This panel closes the back of a floor robot and carries its connections to a docking station; 500,000 are needed a year, for indoor use with splashes. From the robot's centre on the floor (x right, y forward, z up), it fills an opening 128.4 mm wide, from z = 21.6 up to 74.5, in a wall that has 173.6 mm outside radius at its foot and leans inward by 0.6°, and is held by two vertical 2.9 mm screws in bosses at (±48, -157), whose tops lie at z = 31.7. It carries two sprung brass contacts, 10.5 mm high and 0.5 thick, with faces from x = ±37 to ±61.5 at z = 64.5 and 2.2 mm screws at x = ±31.5, y = -161.5. It also holds two infrared receivers with 6 mm barrels at x = ±21, z = 39, which must be shaded from the side, and joins the station's water socket at x = 0, z = 39 to a silicone tube of 2.5 mm bore inside.

The panel has to continue the wall and hold three kinds of connection in exact places, so I make it one ABS moulding with a 3 mm wall, 0.2 mm clear of the opening on each side.

Nearly everything faces backward, so the mould opens that way. Receiver pockets, water recess and contact windows are all formed in that pull; only the vertical screw holes in the two feet need a slide.

The receivers sit at the bottom of pockets whose sides flare by 14°, which shade them yet let the station's beam in. Their holes are 5.94 mm, a light press on the 6 mm barrels.

The water spout stands in a 13.6 mm recess and ends inside the wall's outline, where knocks cannot reach it. A nipple 3.4 mm across at its tip continues inward and stretches the tube. Two tapered core pins meet in the middle of the bore, which is 1.5 mm at its ends. Small lands behind the windows support the contacts' free ends.

The model, in FreeCAD:

```python
"""Rear panel. Drawn rearward, along -y: a height is a distance behind the robot's centre."""

import math
import FreeCAD as App
import Part
from FreeCAD import Vector


def polar(radius, angle, about=(0, 0)):
    return about[0] + radius * math.cos(math.radians(angle)), about[1] + radius * math.sin(math.radians(angle))


def heading(a, b):
    return math.degrees(math.atan2(b[1] - a[1], b[0] - a[0]))


def both_sides(*points):
    return [(side * x, y) for x, y in points for side in (1, -1)]


DRAFT, PIN_DRAFT, BOSS_DRAFT = 0.6, 0.8, 1.2
SKIN = 3  # wall of the outer covers
CLEAR = 3.3
SMALL_PILOT = 1.75
BODY_R = 173.6
HEIGHT = 81
DECK_UNDER = 21.6
LUG_TOP = 34  # the feet are set out from this height
PANEL_X, PANEL_TOP, PANEL_FEET = 64, 74.3, both_sides((48, -157))
PORT_Z, PORT_Y, PORT_BORE = 39, -164, 1.5
CONTACT_X, CONTACT_Z, CONTACT_H, CONTACT_T = (37, 61.5), 64.5, 10.5, 0.5
CONTACT_SCREW = (31.5, -161.5)
CONTACT_LAND = 4
RECEIVERS, RECEIVER_D, RECEIVER_SEAT = both_sides((21, PORT_Z)), 6, -160.2  # the infrared eyes that steer it backward into the station
NIPPLE_R = 1.7


def taper(length, angle):
    return length * math.tan(math.radians(angle))


def cover(radius):
    """A solid round body of the panel's height, narrowing upward."""
    height = PANEL_TOP - DECK_UNDER
    return Part.makeCone(radius, radius - taper(height, DRAFT), height, Vector(0, 0, DECK_UNDER))


def discs(radius, places, start, end, angle=0):
    """Round pegs between two distances behind the centre, narrowing from start to end."""
    length = abs(end - start)
    way = Vector(0, -math.copysign(1, end - start), 0)
    solids = []
    for x, z in places:
        base = Vector(x, -start, z)
        if angle:
            solids.append(Part.makeCone(radius, radius - taper(length, angle), length, base, way))
        else:
            solids.append(Part.makeCylinder(radius, length, base, way))
    return solids


def rounded(x0, x1, z0, z1, corner, behind):
    """Outline of a rounded rectangle, upright at a distance behind the centre."""
    def p(x, z):
        return Vector(x, -behind, z)

    c, k = corner, corner * (1 - math.sqrt(0.5))
    edges = [
        Part.LineSegment(p(x0 + c, z0), p(x1 - c, z0)),
        Part.Arc(p(x1 - c, z0), p(x1 - k, z0 + k), p(x1, z0 + c)),
        Part.LineSegment(p(x1, z0 + c), p(x1, z1 - c)),
        Part.Arc(p(x1, z1 - c), p(x1 - k, z1 - k), p(x1 - c, z1)),
        Part.LineSegment(p(x1 - c, z1), p(x0 + c, z1)),
        Part.Arc(p(x0 + c, z1), p(x0 + k, z1 - k), p(x0, z1 - c)),
        Part.LineSegment(p(x0, z1 - c), p(x0, z0 + c)),
        Part.Arc(p(x0, z0 + c), p(x0 + k, z0 + k), p(x0 + c, z0)),
    ]
    return Part.Wire([edge.toShape() for edge in edges])


def mirrored(shape):
    """A shape and its twin on the robot's other side."""
    return [shape, shape.mirror(Vector(0, 0, 0), Vector(1, 0, 0))]


def contact_face():
    """The two ends of a charging contact's face, just inside the rear wall."""
    return [(x, -math.sqrt((BODY_R - 0.9) ** 2 - x ** 2)) for x in CONTACT_X]


def contact_land(along=-CONTACT_LAND):
    """A point on the back of the contact's face, measured from its free end; by default the edge of the land that carries that end."""
    inner, outer = contact_face()
    way = heading(inner, outer)
    return polar(along, way, polar(CONTACT_T, way + 90, outer))


def port_pockets(end, grow=0):
    wires = []
    for behind in (174, end):
        g = grow - taper(174 - behind, 14)
        wires.append(rounded(11 - g, 35 + g, PORT_Z - 7 - g, PORT_Z + 7 + g, 3.6 + g, behind))
    return mirrored(Part.makeLoft(wires, True, True))


screws = both_sides((CONTACT_SCREW[0], CONTACT_Z))
port = [(0, PORT_Z)]

panel = cover(BODY_R).cut(cover(BODY_R - SKIN))
panel = panel.common(Part.makeBox(2 * PANEL_X, 40, PANEL_TOP - DECK_UNDER, Vector(-PANEL_X, -180, DECK_UNDER)))

inside = cover(BODY_R - 1)
foot_x, foot_end = PANEL_FEET[0][0], PANEL_FEET[0][1] + 3.5
inset = taper(174 + foot_end, DRAFT)
foot = Part.makeWedge(
    foot_x - 5, -174, LUG_TOP - 2.48, LUG_TOP - 2.48 + inset, foot_x - 5 + inset,
    foot_x + 5, foot_end, LUG_TOP + 0.9, LUG_TOP + 0.9 - inset, foot_x + 5 - inset)
bosses = port_pockets(-PORT_Y - 1.8, 2.4)
bosses += discs(8.6, port, 174, -PORT_Y - 1.8, 1)
bosses += discs(2.6, screws, 174, -CONTACT_SCREW[1], BOSS_DRAFT)
bosses += mirrored(foot)
for boss in bosses:
    panel = panel.fuse(boss.common(inside))
panel = panel.removeSplitter()

panel = panel.cut(port_pockets(-PORT_Y))  # they shade the dock receivers
panel = panel.fuse(discs(RECEIVER_D / 2 + 1.6, RECEIVERS, -PORT_Y - 1.8, -RECEIVER_SEAT)).removeSplitter()
panel = panel.cut(discs((RECEIVER_D - 0.06) / 2, RECEIVERS, -RECEIVER_SEAT, -PORT_Y))

surround = Part.Face(rounded(CONTACT_X[0] - 3.4, CONTACT_X[1] + 0.9, CONTACT_Z - 8.5, CONTACT_Z + 8, 1, 150))
surround = surround.extrude(Vector(0, -24, 0)).cut(cover(BODY_R - 0.7))
panel = panel.cut(mirrored(surround))

panel = panel.cut(discs(6.8, port, 174, -PORT_Y, 1))  # water port
spouts = [(3.4, 7 - PORT_Y), (NIPPLE_R + 0.15, -7 - PORT_Y)]
for radius, end in spouts:
    panel = panel.fuse(discs(radius, port, -PORT_Y, end, BOSS_DRAFT)).removeSplitter()
for _, end in spouts:
    panel = panel.cut(discs(PORT_BORE / 2, port, end, -PORT_Y, PIN_DRAFT))

window = Part.makeBox(
    CONTACT_X[1] - CONTACT_X[0] + 2.9, 24, CONTACT_H + 0.4,
    Vector(CONTACT_X[0] - 2.6, -174, CONTACT_Z - CONTACT_H / 2 - 0.2))
corners = [contact_land(), contact_land(1), (contact_land(1)[0], -149), (contact_land()[0], -149)]
land = Part.Face(Part.makePolygon([Vector(x, y, 0) for x, y in [*corners, corners[0]]])).extrude(Vector(0, 0, HEIGHT))
panel = panel.cut(mirrored(window.cut(land)))

# Cored holes for tapping screws: the diameter holds half way down.
panel = panel.cut(discs(SMALL_PILOT / 2 + taper(6.8 / 2, PIN_DRAFT), screws, -CONTACT_SCREW[1], -CONTACT_SCREW[1] + 6.8, PIN_DRAFT))
for x, y in PANEL_FEET:
    panel = panel.cut(Part.makeCylinder(CLEAR / 2, 4, Vector(x, y, LUG_TOP - 3)))
    panel = panel.cut(Part.makeCylinder(3, 0.7, Vector(x, y, LUG_TOP + 0.3)))

result = panel.removeSplitter()
Part.show(result)
```
